A 2.2 kg inspection robot for dusty lofts needs its central body, 50 a year. From its centre (x across, y along, z up), four motor housings meet it at y ±79, each on 6 mm dowels at x 44 and 72, 7.5 mm deep, and M3 screws at x 35 and 65, z ±17, slanted 25°; each passes on 75 N from a wheel at x 102.5, y 101. The camera nose takes M3 screws at y −89.3, x ±15 above and ±10 below, z ±25, and one from the front at y −93.6, x 0, z −19.8. Leads pass to each housing at x 30.5, z 0, through an 8 × 18.5 mm port, and to the nose's camera pod at x 0, z −5.6, through one of 9 × 6 mm; foam seals of 15 × 25.5 mm and 17 × 16.5 mm, squeezed to 2 mm, lie round these ports. Two 3 mm covers, 149 × 152 mm together and parted at x −25, lie flush with z 25 on a gasket 1.9 mm thick when squeezed, held by M3 screws at x −50, −20 and 70, y ±71.5. Inside go an 82 × 96 mm board, a 24 × 105 × 34 mm battery with its socket, a receiver and a video transmitter; in the walls, a 20 mm switch, a 58.5 × 28.5 mm meter and an SMA socket.

Fifty bodies a year with this many seats and openings suit filament printing. I use PETG, printed on its floor. The body is 158 × 158 × 50 mm with a 3 mm floor and 6 mm flanks, grooved outside but filled where switch and meter sit.

The wheels' load decides the ends. The walls are 5.6 mm, thickened to 11.5 mm behind the housings, so a 7.5 mm dowel hole and its drill point still end in plastic. The holes are drilled 0.05 mm tight.

A 3 mm partition at x −25 parts battery from electronics and carries the covers' seam. The gasket's seat, at z 20, grows out of the walls on 45° slopes, which print without support. The battery stands in a cradle 29 × 110 mm inside, with tunnels for two straps. Two tongues reach 14.6 mm forward and hold the inserts for the nose's five screws, four of which lie 10.3 mm ahead of the end wall.

The model, in CadQuery:

```python
"""Hull."""

import math
import cadquery as cq

HULL, HULL_H, EDGE = 158, 50, 3
HALF, TOP = HULL / 2, HULL_H / 2
PLAY, SLIDE = 0.2, 0.4  # between printed faces that push together, and that slide a long way
WALL, LEAD_IN = 2.4, 0.4
INSERT_D, INSERT_L, INSERT_HOLE = 4, 5, 6.2  # M3 heat-set insert
LID_INSERT_L = 7  # stands out of the gasket's seat and stops the lid
SMALL_INSERT_D, SMALL_INSERT_L = 3, 3  # M2 heat-set insert
DRILL_POINT = 0.3  # its length over the drill's diameter
FLOOR = -TOP + 3
FLANK, END_WALL, END_BEAM, BEAM_Z = 6, 5.6, 11.5, 13
GROOVE_W, GROOVE_DEPTH, GROOVE_PITCH, GROOVES = 6, 3, 10, 4
LID_X = 74.5
LID_Y = 76
SEAM_X = -25
LID_CORNER = 2
GASKET_SQUEEZED = 1.9
LEDGE = 20
SEAT_W = 4
LID_Z = LEDGE + GASKET_SQUEEZED
LID_SCREW_Y, HATCH_SCREW_X = 71.5, -50
LID_SCREWS = [(x, s * LID_SCREW_Y) for x in (-20, 70) for s in (-1, 1)]
HATCH_SCREWS = [(HATCH_SCREW_X, s * LID_SCREW_Y) for s in (-1, 1)]
NAIL_NOTCH = 10  # in the rim behind the hatch's rear screw
TIE_XS, TIE_Z = (35, 65), 17  # the screws that tie the motor housings to the hull, above and below
TIE_ANGLE = 25
TIE_SINK = 1.2
DOWEL_XS = (44, 72)
DOWEL_L = 14
DOWEL_OUT = 6.5
DOWEL_TIGHT = 15 / 64 * 25.4
LEAD_X = 30.5
LEAD_PORT = (8, 18.5)
POD_PORT = (9, 6)
LEAD_SEAL = (15, 25.5)
NOSE_SEAL = (17, 16.5)
SEAL_SQUEEZED = 2
SEAL_PINCH = 0.8
SADDLE, CABLE_TIE_Y, CABLE_TIE = (6, 8.4, 2.4), -69, (2.5, 1)  # the pod's leads are tied down behind their port
PARTITION, PARTITION_WINDOWS = 3, (-60, -14, 60)
SWITCH_Y, SWITCH_Z, SWITCH_D, SWITCH_BEZEL, PANEL = -39, 7.5, 20, 23, 3  # KCD1 round rocker
METER_Y = 28.5
METER_PAD = (64, 37)
METER_BODY = (58.5, 28.5, 11.5)
METER_RELIEF = (61, 12)  # room for the meter's barbs; it ends within the pad, short of the grooves
SMA_D, SMA_AF, SMA_PANEL = 6.35, 8, 4  # SMA bulkhead, 1/4-36, in the middle of the rear wall
BOSS_D, BOSS_TOP = 8, FLOOR + 4.8
MOTOR_WALL = 4
NOSE_SCREW_Y = -89.3
NOSE_TOP_X = 15
NOSE_BOTTOM_X = 10
NOSE_TIE_Z = -19.8
TONGUE_L, TONGUE_TIP, TONGUE_H, TONGUE_MARGIN = 14.6, 7, 10, 4
NOSE_LEAD_Z = -5.6
BOARD_AT = (21, -14)
BOARD_HOLES = [(sx * 36.5, sy * 43.5) for sx in (-1, 1) for sy in (-1, 1)]
BOARD_REST = (-38.5, 11.5)  # bears the push of the battery lead's plug
SPREADER_AT = (4, 52)
SPREADER_Z = 17.3
SPREADER_HOLES = [(-19, 8), (19, 8)]
BATTERY_AT = (-55.5, -12.5)
CRADLE = (29, 110, 14)
CRADLE_LEAD_IN = 1.2
STRAP_YS = (-9, 9)
STRAP_TUNNEL = (10.6, 1.8)
STRAP_BRIDGE = (20, 35, 4.2)
XT30_AT = (-50, 56, 3.9)
XT30_SIZE = (5.2, 10.2, 12)
XT30_FLANGE, XT30_SCREW_Y, STAND_W = (8, 22, 2.5), 8, 11
X, Y, Z = cq.Vector(1, 0, 0), cq.Vector(0, 1, 0), cq.Vector(0, 0, 1)


def block(xs, ys, zs):
    """A box between two values on each axis."""
    size = [abs(b - a) for a, b in (xs, ys, zs)]
    return cq.Workplane().box(*size).translate(tuple(sum(v) / 2 for v in (xs, ys, zs)))


def rod(points, along, d, length):
    """Cylinders that start at the points."""
    rods = [cq.Solid.makeCylinder(d / 2, length, cq.Vector(p), along) for p in points]
    return cq.Workplane(obj=cq.Compound.makeCompound(rods))


def drill(points, along, d, depth):
    """Cylinders that end in the drill's point."""
    tips = [cq.Solid.makeCone(d / 2, 0, DRILL_POINT * d, cq.Vector(p) + along * depth, along) for p in points]
    return rod(points, along, d, depth).union(cq.Compound.makeCompound(tips))


def prism(axis, points, span, radius=0):
    """An outline in (y, z), (x, z) or (x, y), extruded along the third axis."""
    start, end = sorted(span)
    plane, origin = {"x": ("YZ", (start, 0, 0)), "y": ("XZ", (0, end, 0)), "z": ("XY", (0, 0, start))}[axis]
    solid = cq.Workplane(plane, origin=origin).polyline(points).close().extrude(end - start)
    return solid.edges("|" + axis.upper()).fillet(radius) if radius else solid


def both(size):
    return -size, size


def oblong(w, h, u=0, v=0):
    return [(u - w / 2, v - h / 2), (u + w / 2, v - h / 2), (u + w / 2, v + h / 2), (u - w / 2, v + h / 2)]


def folded(points):
    """The upper half of an outline, and its mirror image."""
    return [*points, *((u, -v) for u, v in reversed(points))]


def chamfered(w, h, c):
    return folded([(-w / 2, h / 2 - c), (-w / 2 + c, h / 2), (w / 2 - c, h / 2), (w / 2, h / 2 - c)])


def gabled(w, h, u, v):
    """A window whose roof prints without support."""
    return [(u - w / 2, v - h / 2), (u + w / 2, v - h / 2), (u + w / 2, v + h / 2), (u, v + h / 2 + w / 2), (u - w / 2, v + h / 2)]


def board_points(points):
    return [(BOARD_AT[0] + x, BOARD_AT[1] + y) for x, y in points]


def tie_way(sy, sz):
    """From a housing screw's tip to its head."""
    return cq.Vector(0, sy * math.cos(math.radians(TIE_ANGLE)), sz * math.sin(math.radians(TIE_ANGLE)))


SPREADER_SCREWS = [(SPREADER_AT[0] + x, SPREADER_AT[1] + y) for x, y in SPREADER_HOLES]
SADDLE_Z = NOSE_LEAD_Z - POD_PORT[1] / 2

inside, rim, beam, end = HALF - FLANK, LID_X - SEAT_W, HALF - END_BEAM, HALF - END_WALL
corbel = [LEDGE - 2, LEDGE - 2 - (inside - rim)]
hull = prism("y", chamfered(HULL, HULL_H, EDGE), both(HALF))

# Grooved flanks, filled where switch and meter sit
for side in (-1, 1):
    for k in range(GROOVES):
        z = (k - (GROOVES - 1) / 2) * GROOVE_PITCH
        groove = [(side * HALF, z - GROOVE_W / 2), (side * (HALF - GROOVE_DEPTH), z), (side * HALF, z + GROOVE_W / 2)]
        hull = hull.cut(prism("y", groove, both(HALF - MOTOR_WALL)))
hull = hull.union(rod([(inside, SWITCH_Y, SWITCH_Z)], X, SWITCH_BEZEL, FLANK))
hull = hull.union(prism("x", oblong(*METER_PAD, METER_Y), (inside, HALF)))

# Battery bay and electronics bay under a common seat for the lids
for side in (-1, 1):
    wall, seat = SEAM_X + side * PARTITION / 2, SEAM_X + side * SEAT_W
    bay = [
        (wall, FLOOR),
        (side * inside, FLOOR),
        (side * inside, corbel[1]),
        (side * rim, corbel[0]),
        (side * rim, TOP),
        (seat, TOP),
        (seat, corbel[0]),
        (wall, corbel[1]),
    ]
    hull = hull.cut(prism("y", bay, both(end)))
for s in (-1, 1):
    hull = hull.union(prism("x", [(s * end, LEDGE), (s * beam, LEDGE), (s * beam, BEAM_Z), (s * end, BEAM_Z - (end - beam))], both(inside)))
    for side in (-1, 1):
        hull = hull.union(block((side * (TIE_XS[0] - BOSS_D / 2), side * inside), (s * beam, s * end), (FLOOR, LEDGE)))
hull = hull.cut(prism("z", oblong(2 * (LID_X + PLAY), 2 * (LID_Y + PLAY)), (LEDGE, TOP), LID_CORNER))
hull = hull.cut(block([HATCH_SCREW_X + v for v in both(NAIL_NOTCH / 2)], (LID_Y, HALF), (LID_Z, TOP)))

# Inserts, dowel holes, lead ports and seal recesses for the motor housings
for sy in (-1, 1):
    for sz in (-1, 1):
        out = tie_way(sy, sz)
        mouths = [cq.Vector(side * x, sy * HALF, sz * TIE_Z) - out * TIE_SINK for side in (-1, 1) for x in TIE_XS]
        hull = hull.cut(rod(mouths, out, INSERT_D + 1, 3 * TIE_SINK))
        hull = hull.cut(rod(mouths, out * -1, INSERT_D, INSERT_HOLE))
    dowels = [(side * x, sy * HALF, 0) for side in (-1, 1) for x in DOWEL_XS]
    hull = hull.cut(drill(dowels, Y * -sy, DOWEL_TIGHT, DOWEL_L - DOWEL_OUT))
for x in both(LEAD_X):
    for s in (-1, 1):
        hull = hull.cut(prism("y", oblong(*LEAD_PORT, x), (s * beam, s * HALF), 2))
        seal = oblong(LEAD_SEAL[0] - SEAL_PINCH, LEAD_SEAL[1] + 2 * PLAY, x)
        hull = hull.cut(prism("y", seal, (s * (HALF - SEAL_SQUEEZED), s * HALF), 3))
for y in PARTITION_WINDOWS:
    hull = hull.cut(prism("x", gabled(14, 12, y, -2), (SEAM_X - PARTITION, SEAM_X + PARTITION)))

# Tongues for the nose
tip = -HALF - TONGUE_L
tongue = [(-HALF, TOP), (tip, TOP), (tip, TOP - TONGUE_TIP), (-HALF, TOP - TONGUE_TIP - TONGUE_L)]
hull = hull.union(prism("x", tongue, both(NOSE_TOP_X + TONGUE_MARGIN)))
hull = hull.union(block(both(NOSE_BOTTOM_X + TONGUE_MARGIN), (tip, -HALF), (-TOP, -TOP + TONGUE_H)))
hull = hull.faces("<Y").edges("|Z").chamfer(2 * LEAD_IN)
hull = hull.cut(rod([(x, NOSE_SCREW_Y, TOP) for x in both(NOSE_TOP_X)], Z * -1, INSERT_D, INSERT_HOLE))
hull = hull.cut(rod([(x, NOSE_SCREW_Y, -TOP) for x in both(NOSE_BOTTOM_X)], Z, INSERT_D, INSERT_HOLE))
hull = hull.cut(rod([(0, tip, NOSE_TIE_Z)], Y, INSERT_D, INSERT_HOLE))
hull = hull.cut(prism("y", oblong(*POD_PORT, 0, NOSE_LEAD_Z), (-HALF, -end), 2))
seal = oblong(NOSE_SEAL[0] - SEAL_PINCH, NOSE_SEAL[1] + 2 * PLAY, 0, NOSE_LEAD_Z)
hull = hull.cut(prism("y", seal, (-HALF, SEAL_SQUEEZED - PLAY - HALF), 3))

# Saddle under that port, with a tunnel for the cable tie
(w, l, deck), (tie_w, tie_t) = SADDLE, CABLE_TIE
hull = hull.union(block(both(w / 2), (-end, l - end), (FLOOR, SADDLE_Z)))
tunnel = oblong(tie_w + 2 * SLIDE, tie_t + 2 * SLIDE, CABLE_TIE_Y, SADDLE_Z - deck - tie_t / 2 - SLIDE)
hull = hull.cut(prism("x", tunnel, both(w / 2)))

# Panel openings, thinned from behind for the barbs
hull = hull.cut(rod([(HALF, SWITCH_Y, SWITCH_Z)], X * -1, SWITCH_D + PLAY, END_BEAM))
hull = hull.cut(block((HALF - PANEL, HALF), (SWITCH_Y - 1.2, SWITCH_Y + 1.2), (SWITCH_Z, SWITCH_Z + SWITCH_D / 2 + 0.9)))
hull = hull.cut(rod([(HALF - PANEL, SWITCH_Y, SWITCH_Z)], X * -1, SWITCH_BEZEL - 1, END_BEAM))
hull = hull.cut(prism("x", oblong(METER_BODY[0] + 2 * PLAY, METER_BODY[1] + 2 * PLAY, METER_Y), (rim, HALF)))
hull = hull.cut(prism("x", oblong(*METER_RELIEF, METER_Y), (rim, HALF - PANEL)))
hull = hull.cut(rod([(0, HALF, 0)], Y * -1, SMA_D + PLAY, END_WALL))
hull = hull.cut(
    cq.Workplane("XZ", origin=(0, HALF - SMA_PANEL, 0))
    .polygon(6, 2 * (SMA_AF + 2 * PLAY) / math.sqrt(3))
    .extrude(END_WALL - SMA_PANEL)
)

# Brackets that hold the transmitter up against the lid
for x, y in SPREADER_SCREWS:
    front, under = y - BOSS_D / 2, SPREADER_Z - INSERT_HOLE - 1
    bracket = [(end, SPREADER_Z), (front, SPREADER_Z), (front, under), (end, under - (end - front))]
    hull = hull.union(prism("x", bracket, (x - BOSS_D / 2, x + BOSS_D / 2)))
    hull = hull.cut(rod([(x, y, SPREADER_Z)], Z * -1, INSERT_D, INSERT_HOLE))
hull = hull.cut(rod([(x, y, LID_Z) for x, y in LID_SCREWS + HATCH_SCREWS], Z * -1, INSERT_D, INSERT_HOLE + LID_INSERT_L - INSERT_L))

# Bosses, battery cradle with the straps' bridge, and the battery socket's stand
bosses = board_points(BOARD_HOLES)
hull = hull.union(rod([(x, y, FLOOR) for x, y in bosses], Z, BOSS_D, BOSS_TOP - FLOOR))
hull = hull.union(rod([(x, y, FLOOR) for x, y in board_points([BOARD_REST])], Z, BOSS_D / 2, BOSS_TOP - FLOOR))
hull = hull.cut(rod([(x, y, BOSS_TOP) for x, y in bosses], Z * -1, INSERT_D, INSERT_HOLE - 0.4))
(x, y), (w, l, h) = BATTERY_AT, CRADLE
hull = hull.union(block((-inside, x + w / 2 + WALL), (-beam, y + l / 2 + WALL), (FLOOR, FLOOR + h)))
hull = hull.cut(prism("z", oblong(w, l, x, y), (FLOOR, FLOOR + h)))
hull = hull.cut(
    cq.Workplane("XY", origin=(x, y + CRADLE_LEAD_IN, FLOOR + h))
    .rect(w + 2 * CRADLE_LEAD_IN, l)
    .workplane(offset=-CRADLE_LEAD_IN)
    .rect(w, l - 2 * CRADLE_LEAD_IN)
    .loft()
)
(deck, span, high), (wide, low) = STRAP_BRIDGE, STRAP_TUNNEL
hull = hull.union(prism("z", oblong(w, span, x, y), (FLOOR, FLOOR + high)))
for v in STRAP_YS:
    hull = hull.cut(prism("z", oblong(w, wide, x, y + v), (FLOOR, FLOOR + high)))
    hull = hull.union(prism("z", oblong(deck, wide, x, y + v), (FLOOR + low, FLOOR + high)))
(x, y, z), seat = XT30_AT, XT30_AT[2] - XT30_FLANGE[2]
hull = hull.union(block((x - STAND_W / 2, x + STAND_W / 2), (BATTERY_AT[1] + l / 2 + CRADLE_LEAD_IN, beam), (FLOOR, seat)))
hull = hull.cut(block((x - XT30_SIZE[0] / 2 - PLAY, x + STAND_W / 2), [y + v for v in both(XT30_SIZE[1] / 2 + PLAY)], (FLOOR, seat)))
hull = hull.cut(rod([(x, y + v, seat) for v in both(XT30_SCREW_Y)], Z * -1, SMALL_INSERT_D, SMALL_INSERT_L + 1.5))

result = hull
```
